Water has to cross the powder chamber of an air polisher without wetting the powder. This part takes it from the hose side to the grip side.

Take the chamber's centre as datum. Two branch axes leave it on opposite sides, each dropping 22°. In each branch a seat faces the centre, its mouth 16 mm out and 2.5 mm below the branch's axis, parallel to it. The seats are 1.55 mm across and 4.5 mm deep.

On the grip side's axis a powder pickup is in the way: a 2 mm tube, then a 3 mm head that starts 4 mm out and ends 2 mm past the centre. Keep at least 0.5 mm from both.

Flow is up to 155 mL/min at 0.5 MPa. The chamber may see steam at 135 °C. 3,000 a year, and the length will vary a little from cutting.

A stock 304 stainless tube, 1.5 × 0.25 mm, fits the seats with 0.05 mm to spare and won't rust in damp powder. Its 1 mm bore carries 155 mL/min at 3.3 m/s.

It is cut and bent once. The branches drop 22° each, so the bend is 44°, between two equal legs of 10.9 mm. Each end sits 4 mm deep, which leaves 0.5 mm of the seat for errors in length. The seats are slid in along their branches, over the tube's ends, and an epoxy that bears the steam fills the gap round each end, so that no water reaches the powder.

The bend's radius comes from the pickup. At 20 mm the tube swings down early and passes the 3 mm head with about 0.9 mm to spare; the closest place is then the 2 mm pickup tube, at 2.5 − 1 − 0.75 = 0.75 mm. A tight bend of 3 mm radius would still be straight beside the head, and leave only 0.25 mm.

The part in CadQuery (millimetres):

```python
"""Water tube.

The origin is the middle of one end; the chamber's centre lies at x = -2.5, z = 20.
z runs inward along the first leg, and x points down, square to the branch's axis.
"""

from math import cos, radians, sin, tan
import cadquery as cq

DROOP = 22
WATER_D = 1.5
WATER_WALL = 0.25
WATER_IN = 2.5
TUBE_SEAT = 4
INNER_END = 16  # from the chamber's centre to each seat's mouth, along the branch
WATER_BEND_R = 20

WATER_LEG = INNER_END + TUBE_SEAT - (WATER_IN + WATER_BEND_R) * tan(radians(DROOP))


def bend_point(angle):
    """Point on the bend in the XZ plane, after turning by angle toward +x."""
    a = radians(angle)
    return WATER_BEND_R * (1 - cos(a)), WATER_LEG + WATER_BEND_R * sin(a)


centre_line = (
    cq.Workplane("XZ")
    .moveTo(0, 0)
    .lineTo(0, WATER_LEG)
    .threePointArc(bend_point(DROOP), bend_point(2 * DROOP))
    .polarLine(WATER_LEG, 90 - 2 * DROOP)
)

result = (
    cq.Workplane("XY")
    .circle(WATER_D / 2)
    .circle(WATER_D / 2 - WATER_WALL)
    .sweep(centre_line)
)
```
